At 3000 rpm this hollow shaft carries the magnet rotor of a small robot joint and drives the gear's cam with up to 0.45 N m. From its front end it meets the cam, centred on 25 mm over the first 1.5 and held by four M2.5 screws on a 20.5 circle; a 25 x 32 x 4 bearing from 1.5; a bonded rotor of 23 bore from 10 to 18; a 17 x 26 x 5 bearing from 21.5, which holds it both ways; a brake hub of 17 bore with flats 16.22 apart from 26.5 to 32.5, for 0.3 N m; and an encoder ring whose M16 x 0.75 sleeve ends at 43 and clamps hub and rear bearing. A 12 mm tube that turns a hundred times slower passes through the middle, and 2,000 shafts are needed a year.

Everything sits on one axis and steps down towards the back, so the shaft is turned from C45 with its seats in line. It is 42.5 long with a 13 bore, which clears the tube by 0.5 all round. Torque hardly matters: 0.45 N m in a 16/13 tube makes about 1 MPa. Fits and shoulders set the sizes.

The bearing seats are 25.012 and 17.012, for a light press. A 27 mm collar stops the front bearing's inner ring and the rotor. The rotor's seat is 22.95, which leaves room for adhesive. A 19.5 shoulder stops the rear bearing, and the nut at the end clamps against it through the brake hub. Two flats 16.2 apart drive that hub; the 16 mm thread lies just inside them and stays whole. The front wall is thick enough for four M2.5 threads, 5 deep.

CAD program (CadQuery, mm):

```python
"""Small motor shaft. Its front end lies at Z = 29.5, and Z runs toward its back."""

import math
import cadquery as cq

PRESS, BEARING_FIT = 0.02, 0.012
LEAD_IN = 0.4
DRILL_POINT = 140
PITCH = {2.5: 0.45}
FRONT = (25, 27.4, 32, 4)  # bore, inner ring, outside, width
REAR = (17, 19.9, 26, 5)

LIP = 1.5
PLATE_RIM = 3
RUNNING_GAP = 0.5
CAM_SCREW_COUNT, CAM_SCREW_D, CAM_SCREW_ACROSS = 4, 2.5, 20.5
SHAFT_BORE, SHAFT_FLATS, SHAFT_THREAD = 13, 16.2, (16, 0.75, 7)  # the thread: diameter, pitch, length
BRAKE_SPIGOT = 1
BRAKE_GAP = 2.5
TRACK_T = 2
stator = (50, 30, 8, 4)  # outside, bore, stack, end turns
rotor_bore = 23
brake_length = 11

z_gear = 29.5
z_wall = z_gear + LIP + FRONT[3]
z_stack = z_wall + 0.5 + stator[3]
z_plate = z_stack + stator[2] + stator[3] + 1
z_brake = z_plate + LIP + PLATE_RIM
z_rear = z_brake - BRAKE_SPIGOT - REAR[3]
z_encoder = z_brake + brake_length + BRAKE_GAP


def broken(profile):
    """A closed profile of (diameter, z) or (diameter, z, chamfer), with its chamfers drawn out."""
    points = []
    for k, (d, z, *edge) in enumerate(profile):
        for other in (profile[k - 1], profile[(k + 1) % len(profile)]) if edge else ():
            share = edge[0] / math.hypot((other[0] - d) / 2, other[1] - z)
            points.append((d + (other[0] - d) * share, z + (other[1] - z) * share))
        points += [] if edge else [(d, z)]
    return points


def turned(profile):
    points = [(d / 2, z) for d, z in broken(profile)]
    return cq.Workplane("XZ").polyline(points).close().revolve(360, (0, 0, 0), (0, 1, 0))


# z of the thread's two ends
end = z_encoder + TRACK_T - RUNNING_GAP
last = end - SHAFT_THREAD[2]

front, rear, hub = FRONT[0] + BEARING_FIT, REAR[0] + BEARING_FIT, REAR[0] - PRESS
shoulder_d = math.floor(FRONT[1])
seat, rotor_end = rotor_bore - 0.05, z_stack + stator[2]  # room for the rotor's adhesive
run_out, z_hub = last - 2 * SHAFT_THREAD[1], z_brake - BRAKE_SPIGOT

shaft = turned([
    (SHAFT_BORE, z_gear, 0.2), (front, z_gear, 0.3), (front, z_wall), (shoulder_d, z_wall),
    (shoulder_d, z_stack), (seat, z_stack), (seat, rotor_end, LEAD_IN), (REAR[0] + 2.5, rotor_end),
    (REAR[0] + 2.5, z_rear), (rear, z_rear), (rear, z_hub), (hub, z_hub + 0.5), (hub, run_out - 0.5),
    (SHAFT_THREAD[0], run_out), (SHAFT_THREAD[0], end, 0.5), (SHAFT_BORE, end, 0.2),
])

# the flats drive the brake's hub
flats = (
    cq.Workplane("XY", origin=(0, 0, z_hub))
    .pushPoints([(SHAFT_FLATS / 2 + 1, 0), (-SHAFT_FLATS / 2 - 1, 0)])
    .box(2, REAR[0], 20, centered=(True, True, False))
)

# tapped holes for the cam's screws, drilled beyond the thread
depth = 5
drill = CAM_SCREW_D - PITCH[CAM_SCREW_D]
drilled = depth + 1.6 * PITCH[CAM_SCREW_D]
point = drill / 2 / math.tan(math.radians(DRILL_POINT / 2))
cutter = turned([
    (0, -0.3), (CAM_SCREW_D, -0.3), (CAM_SCREW_D, depth),
    (drill, depth), (drill, drilled), (0, drilled + point),
]).val()
holes = (
    cq.Workplane("XY", origin=(0, 0, z_gear))
    .polarArray(CAM_SCREW_ACROSS / 2, 0, 360, CAM_SCREW_COUNT)
    .eachpoint(lambda place: cutter.moved(place), True)
)

result = shaft.cut(flats).cut(holes)
```
